A driverless pallet truck has a sprung castor at each side of its drive wheel. This part carries one castor from the chassis and backs the truck's rear plate.

Datum: the castor's swivel axis, at the face it mounts to; x forward, y outward.
- Castor: plate 106 x 126, four M10 bolts at x ±40, y ±50, reaching 13 past the mounting face.
- Bulkhead: vertical face at x = 145.
- Rear plate: front face at x = -208. M6 screws at y = -75 and 30, 6 above the mounting face, reach 13 past it.
- Drive unit: turns in a radius of 126 about x = 10, y = -290.
- Side panel: inner face at y = 136 for x = 100, closing to 103 at the rear, where its corner is rounded at 36.
- Load: 3 kN upward from the wheel, which trails by 35.
- Right and left sides; 120 a year. Indoors, dry.

The shelf is a cantilever from the bulkhead, so I make it one flat S355 plate, laser-cut and welded on. With the wheel trailing to the rear, the moment is 3 kN x 180 mm = 540 N m. On a root 240 wide and 12 thick that gives 94 MPa, before any bracing.

The 12 mm also gives the M10 bolts a full diameter of thread, so no loose nuts are needed above. The rear edge takes the M6 screws in blind holes tapped 16 deep at mid-thickness. They are drilled through a jig after welding, so they match the rear plate.

The inner edge stands at y = -140, which is 150 from the drive's axis and clear of its turning circle. The rear outer corner is cut off by 50 x 45, because a square one would hit the panel's rounded corner. All holes are symmetric about mid-thickness, so one part turned over serves the other side.

CAD program (CadQuery, mm):

```python
"""Castor shelf. The origin is on the castor's swivel axis at mid-thickness, 6 above the mounting face; it serves either way up."""

import math
import cadquery as cq

REAR = -20
PANEL_T = 4
BULKHEAD_X = 345
SHELF_T = 12
SHELF_Y = (150, 390)
REAR_PLATE_T, REAR_SCREW_Y = 8, (215, 320)
REAR_PLATE_X = REAR + PANEL_T
CASTOR_AT = (200, 290)
CASTOR_SCREWS = (80, 100)
PITCH = {3: 0.5, 4: 0.7, 5: 0.8, 6: 1, 8: 1.25, 10: 1.5, 12: 1.75, 16: 2}


def tan(angle):
    return math.tan(math.radians(angle))


def blind_hole(diameter, depth, pitch=0):
    """A drilled hole with its point; a tapped one is drilled three pitches deeper than its thread."""
    core, deep = round(diameter - pitch + 0.001, 1) / 2, depth + 3 * pitch
    wall = [(depth, diameter / 2), (depth, core)] if pitch else []
    return (
        cq.Workplane("XY")
        .polyline([(0, 0), (0, diameter / 2), *wall, (deep, core), (deep + core / tan(59), 0)])
        .close()
        .revolve(360, (0, 0, 0), (1, 0, 0))
    )


x, y = CASTOR_AT
rear = REAR_PLATE_X + REAR_PLATE_T - x
plate = (
    cq.Workplane("XY")
    .polyline([(rear, SHELF_Y[0] - y), (BULKHEAD_X - x, SHELF_Y[0] - y), (BULKHEAD_X - x, SHELF_Y[1] - y),
               (rear + 50, SHELF_Y[1] - y), (rear, SHELF_Y[1] - y - 45)])
    .close()
    .extrude(SHELF_T / 2, both=True)
    .faces(">Z")
    .workplane(origin=(0, 0, 0))
    .rarray(*CASTOR_SCREWS, 2, 2)
    .hole(10)
)
for place in REAR_SCREW_Y:
    plate = plate.cut(blind_hole(6, 16, PITCH[6]).translate((rear, place - y, 0)))

result = plate
```
